Twin rollers hold up the returning run of a robot's rubber track, and one post between them carries their 15 mm axle in a sealed double-row bearing, 35 mm outside and 15.9 wide. From the roller axis, a fixed block offers a vertical face 10 mm inboard of the track's middle with two M10 threads 66 mm below, 6 and 34 mm forward, and a ledge 89 mm below that reaches further forward; the post's height must be adjustable by at least 2 mm each way. The track's two rows of horns pass over the axis and leave a 28 mm slot between them, the track presses down with 0.7 kN in hard reverse, and 800 posts a year work in mud.

The post has to pass between the horns and still hold a bearing 15.9 mm wide. A 20 mm plate does both, with 4 mm free on each side. I cut it by laser from S235 and machine the bearing seat, the circlip groove, the slots and the jack hole.

The seat is 34.98 mm, a light press fit, and 18.5 mm deep. It leaves a 1.5 mm lip behind the bearing, and a circlip groove closes the front.

The foot is 89 mm long and reaches forward over the block's ledge. Two upright slots, 17 × 11 mm, let the M10 bolts clamp it anywhere within 3 mm up or down. An M8 jack screw through the foot's front end stands on the ledge. It sets the height, but it stands 54 mm ahead of the roller axis and cannot carry the 0.7 kN: the post would tip back over it. The bolts' friction alone holds that load. With the jack just touching, the rear bolt takes 0.85 kN and the front one 0.15 kN the other way. At 10 kN of preload and a friction of 0.15 each bolt holds 1.5 kN, so both must be tightened to at least that and secured with thread lock.

CAD program (build123d, mm):

```python
"""Roller post. Built about the roller's axis: X points aft, Y up and Z along the axis.
UP, AFT and FORE below are only names for +Z, +Y and -Y: along the axis, up and down."""

from build123d import *

UP = (0, 0, 1)
AFT = (0, 1, 0)
FORE = (0, -1, 0)
GRIP = 0.02
ROLLERS = [(-12, 363), (273, 363)]
ROLLER_BLOCK_Z = 297
ROLLER_BLOCK_Y = -20
ROLLER_BOLT = 14
ROLLER_JACK_Y = -54
POST_T = 20
RACE_BORE = 75
RACE_D = 95
RACE_W = 10
TAPER_D = 105
TAPER_W = 20
CUT = Mode.SUBTRACT
ABOVE, BELOW = (Align.CENTER, Align.CENTER, Align.MIN), (Align.CENTER, Align.CENTER, Align.MAX)


def toward(at, way, across=None):
    return Location(Plane(at, x_dir=across, z_dir=way))


def outline(points, plane=Plane.XY):
    """A closed sketch. A third number rounds that corner, or chamfers it if negative."""
    with BuildSketch(plane) as sketch:
        Polygon(*[p[:2] for p in points], align=None)
        for x, y, size in (p for p in points if len(p) > 2 and p[2]):
            corner = sketch.vertices().sort_by_distance((x, y, 0))[0]
            if size > 0:
                fillet(corner, size)
            else:
                chamfer(corner, -size)
    return sketch.sketch


def slab(points, start, end, plane=Plane.XY, mode=Mode.ADD):
    """Extrudes an outline between two levels of its plane."""
    extrude(outline(points, plane.offset(start)), end - start, dir=plane.z_dir, mode=mode)


def rod(at, way, d, length, mode=Mode.ADD):
    with Locations(toward(at, way)):
        Cylinder(d / 2, length, align=ABOVE, mode=mode)


def drill(spots, out, d, depth):
    """Holes into the face that looks toward out."""
    with Locations(*[toward(p, out) for p in spots]):
        Cylinder(d / 2, depth, align=BELOW, mode=CUT)


def slot(plane, at, length, width, depth, angle=0, mode=CUT):
    """A round-ended slot of that overall length, sunk below its plane."""
    with BuildSketch(plane) as sketch:
        with Locations(at):
            SlotOverall(length, width, rotation=angle)
    extrude(sketch.sketch, -depth, mode=mode)


BEARINGS = {"6205": (25, 52, 15, 128), "6008": (40, 68, 15, 190), "3202": (15, 35, 15.9, 70), "6815": (RACE_BORE, RACE_D, RACE_W, 150),
            "32915": (RACE_BORE, TAPER_D, TAPER_W, 520), "7002": (15, 32, 9, 30), "6001": (12, 28, 8, 22)}  # bore, outside, width, grams
HUB_SEAT, ROLLER_BORE, RACE_SEAT, TAPER_SEAT, CASE_SEAT = (BEARINGS[size][1] - GRIP for size in ("6205", "3202", "6815", "32915", "6001"))
ROLLER_RACE = (-8.5, 7.4)
POST_OUTLINE = [(-64, -81, 3), (25, -81, 3), (25, 25, 24), (-25, 25, 24), (-25, -49, 6), (-64, -49, 3)]
POST_SLOTS = [(ROLLER_BLOCK_Y + s * ROLLER_BOLT, ROLLER_BLOCK_Z - ROLLERS[0][1]) for s in (1, -1)]

with BuildPart() as post:
    slab(POST_OUTLINE, -POST_T / 2, POST_T / 2)
    Hole(30 / 2)
    drill([(0, 0, POST_T / 2)], UP, ROLLER_BORE, POST_T / 2 - ROLLER_RACE[0])  # seat of a 3202 bearing
    rod((0, 0, ROLLER_RACE[1]), UP, 37, 1.6, CUT)  # groove of a DIN 472 circlip
    for at in POST_SLOTS:
        slot(Plane.XY.offset(POST_T / 2), at, 17, 11, POST_T, 90)
    drill([(ROLLER_JACK_Y, POST_OUTLINE[-1][1], 0)], AFT, 8, 16)
    drill([(ROLLER_JACK_Y, POST_OUTLINE[0][1], 0)], FORE, 9, 16)

result = post.part
```
